- The arm of a hobby servo, which turns its shaft's angle into the push and pull of a control rod.
- Shaft: 24 splines, 5.5 mm across and 0.3 mm deep, entering 3.5 mm from the arm's underside. A 2 mm screw on the axis holds the arm down; its head is 3.8 mm across and 1.65 mm high and should not stand proud.
- Rod: wire of 1.2 mm. The outermost connection is 19.5 mm from the axis, and the user wants shorter throws as well.
- Worst load: 0.32 N m, or 16.4 N sideways at 19.5 mm.
- Room: the servo's top is 0.5 mm below the arm's underside; up to 9 mm is free above that underside.
- Outdoor hobby use, with knocks; 200,000 needed a year.

Knocks and repeated refitting call for a tough plastic, so the arm is moulded in unfilled PA6.

Its hub is 8.5 mm across, which leaves about 1.5 mm round the splined socket. The socket is 0.02 mm larger than the shaft and has a lead-in. Above it, a 1.1 mm web takes the screw's clamping force, and a recess 1.8 mm deep sinks the head.

The arm is flush with the hub's top, 1.7 mm thick and 22.5 mm long. It tapers toward the tip because the bending moment does. At the hub's edge it is about 7 mm wide, and the load bends it with 16.4 x 15.25 = 250 N mm. That gives 250 / 14.2 = 18 MPa, which is low for nylon. A 0.8 mm blend eases the corner under the arm.

Five 1.3 mm holes, from 7.5 to 19.5 mm out, give the choice of throw. The mould parts at the flat top face.

The model, in CadQuery:

```python
"""Horn."""

import math
import cadquery as cq

wall_draft = 0.5
seam_break, lead_in = 0.1, 0.3
spline_d, spline_z = 5.5, 34.8
spline_teeth, spline_depth, spline_l, spline_play, spline_lead_in = 24, 0.3, 3.5, 0.02, 0.4
hub_d, horn_top, arm_t, arm_l, arm_root_w, arm_tip_w, arm_tip_r = 8.5, 37.7, 1.7, 22.5, 7.6, 4.8, 2
horn_z, arm_blend_r = spline_z - spline_l, 0.8
horn_web, horn_recess_d, horn_hole_d = 1.1, 5, 2.2
link_d, link_reach, link_pitch, link_holes = 1.3, 19.5, 3, 5


def polar(r, angle):
    return r * math.cos(math.radians(angle)), r * math.sin(math.radians(angle))


def turned(profile):
    """A solid of revolution about Z through points (radius, z), closed along the axis."""
    points = [(0, profile[0][1]), *profile, (0, profile[-1][1])]
    return cq.Workplane("XZ").polyline(points).close().revolve(360, (0, 0), (0, 1))


def serration(d):
    """The output spline in plan."""
    step = 360 / spline_teeth
    tooth = [(d / 2 - spline_depth, -0.4), (d / 2, -0.1), (d / 2, 0.1), (d / 2 - spline_depth, 0.4)]
    points = [polar(r, (k + part) * step) for k in range(spline_teeth) for r, part in tooth]
    return cq.Workplane("XY").polyline(points).close()


top = horn_top - horn_z
plan = (
    cq.Sketch()
    .polygon([
        (0, -arm_root_w / 2),
        (arm_l, -arm_tip_w / 2),
        (arm_l, arm_tip_w / 2),
        (0, arm_root_w / 2),
        (0, -arm_root_w / 2),
    ])
    .vertices(">X")
    .fillet(arm_tip_r)
    .reset()
)
arm = cq.Workplane("XY", origin=(0, 0, top)).placeSketch(plan).extrude(-arm_t, taper=1)
hub = cq.Workplane("XY", origin=(0, 0, top)).circle(hub_d / 2).extrude(-top, taper=wall_draft)

horn = arm.union(hub).faces("<Z").edges().fillet(lead_in)
horn = (
    horn.edges("%CIRCLE")
    .filter(lambda e: abs(e.Center().z - (top - arm_t)) < 0.01 and e.radius() > arm_root_w / 2)
    .fillet(arm_blend_r)
)

# Splined socket, screw seat and linkage holes
horn = (
    horn.cut(serration(spline_d + spline_play).extrude(spline_l))
    .cut(turned([(spline_d / 2 + seam_break, 0), (spline_d / 2 - spline_lead_in, spline_lead_in + seam_break)]))
    .faces(">Z")
    .workplane(origin=(0, 0, top))
    .cboreHole(horn_hole_d, horn_recess_d, top - spline_l - horn_web)
    .faces(">Z")
    .workplane(origin=(0, 0, top))
    .pushPoints([(link_reach - k * link_pitch, 0) for k in range(link_holes)])
    .hole(link_d)
)

result = horn
```
